This is the finger bone next to the knuckle in a robotic hand; the motor's rod turns it, and it carries the rest of the finger. The knuckle axis is the origin, x runs to the next joint and y to the back of the hand.

- Knuckle: a 4.96 mm sleeve between washers 4.4 mm apart, with shims that leave the plate about 0.1 mm of side play. Raw sheet is up to 0.3 mm thicker or thinner than its nominal size.
- Next joint: a 5 mm post at (41, 0), with a 90° countersunk head 6.6 mm across.
- Rod: an M2 screw at (-6, 8.2), up to 46 N.
- Link to the fingertip: a 3 mm post at (39.5, -6.3), head 4 mm across, on the opposite face.
- The palm plate's top lies 8.5 mm below the axis. A notch in it begins 1.5 mm ahead of the axis.
- Working travel is 10° back to 60° closed. Pushed further back, the segment must come to rest on the plate at about 14.5°.
- A 10 N side knock lands 105 mm from the axis.

2,000 a year, indoors.

Everything meets in one plane 4 mm thick, so this is a laser-cut acrylic plate with reamed and countersunk holes. The outline is drawn tight round the pins, with 3.5 mm radii at the rod and link and 7 mm at the next joint.

The side knock sets the depth at the knuckle. The plate is 16.6 mm deep there and the bore takes 5, so 10 x 105/(11.6 x 4²/6) = 34 MPa. Acrylic may craze from about 38, so I wouldn't slim it. The thinnest sheet does just that: at 3.7 mm the knock gives 10 x 105/(11.6 x 3.7²/6) = 40 MPa, which is 2 too many. So each sheet is measured before cutting, and only 3.8 mm or more is used for this part; that keeps it to 37.6 MPa.

At 60° the notch's edge swings in under the segment. A hollow of 8 mm radius just ahead of the knuckle lets it by with about 0.7 mm to spare. A shallow arch carries the underside on to the link's pin.

Behind the knuckle a spur with a 2 mm radius touches the plate at 14.5° back, 4.5° beyond the working travel. The stop costs no extra part.

The part in CadQuery (millimetres):

```python
"""First segment."""

import math
import cadquery as cq

SEGMENT_T = 4               # thickness of the plate; measure the sheet before cutting and use only 3.8 or more
M2_CLEAR = 2.2
LEAD_IN = 0.3               # chamfer of pivot bores, posts and sleeves
FIRST = 41
LEVER = (-6, 8.2)
KNUCKLE_H = 8.5             # pivot above the plate
LINK_ROOT = (-1.5, -6.3)    # link pin on the first segment, from the middle joint
KNUCKLE_R = 5.5
FIRST_END_R = 7
LUG_R = 3.5
ARCH = (18, -31.5, -29.5)   # hollow under the first segment
THROAT = (10, -10, -8)      # where it passes the palm plate
FINGER_SPUR = (-9, -14.5)
SPUR_R = 2
SPUR_HOLLOW = (-13, 2, -4.5)
BORE_D = 5
EYE_D = 3
POST_HEAD, POST_LAND = {BORE_D: 6.6, EYE_D: 4}, 0.2
COUNTERSINK = {d: head + 2 * POST_LAND for d, head in POST_HEAD.items()}


def xy(z):
    return z.real, z.imag


def turn(degrees):
    return complex(math.cos(math.radians(degrees)), math.sin(math.radians(degrees)))


def heading(z):
    return math.degrees(math.atan2(z.imag, z.real))


def round_discs(*discs):
    """The outline drawn tight round discs (x, y, r), anticlockwise; a negative r is a hollow."""
    ring = [(complex(x, y), r) for x, y, r in discs]
    normals = [turn(heading(q - p) - math.degrees(math.acos((r - s) / abs(q - p)))) for (p, r), (q, s) in zip(ring, ring[1:] + ring[:1])]
    (p, r), n_in = ring[0], normals[-1]
    outline = cq.Workplane("XY").moveTo(*xy(p + r * n_in))
    for i, ((p, r), n_in, n_out) in enumerate(zip(ring, normals[-1:] + normals, normals)):
        if i > 0:
            outline = outline.lineTo(*xy(p + r * n_in))
        sweep = heading(n_out / n_in) % 360 - (360 if r < 0 else 0)
        outline = outline.threePointArc(xy(p + r * n_in * turn(sweep / 2)), xy(p + r * n_out))
    return outline.close()


def spur(at, flexion):
    """Centre and radius of the spur's disc: it touches the palm plate at this knuckle angle, this far along the plate from the axis."""
    return *xy(complex(at, SPUR_R - KNUCKLE_H) * turn(flexion)), SPUR_R


root = (FIRST + LINK_ROOT[0], LINK_ROOT[1])

result = (
    round_discs((0, 0, KNUCKLE_R), THROAT, ARCH, (*root, LUG_R), (FIRST, 0, FIRST_END_R), (*LEVER, LUG_R),
                SPUR_HOLLOW, spur(*FINGER_SPUR))
    .extrude(SEGMENT_T)
    .faces(">Z").workplane(origin=(0, 0, 0)).cskHole(BORE_D, BORE_D + 2 * LEAD_IN, 90)
    .faces(">Z").workplane(origin=(*LEVER, 0)).hole(M2_CLEAR)
    .faces("<Z").workplane(origin=(FIRST, 0, 0)).cskHole(BORE_D, COUNTERSINK[BORE_D], 90)
    .faces(">Z").workplane(origin=(*root, 0)).cskHole(EYE_D, COUNTERSINK[EYE_D], 90)
)
```
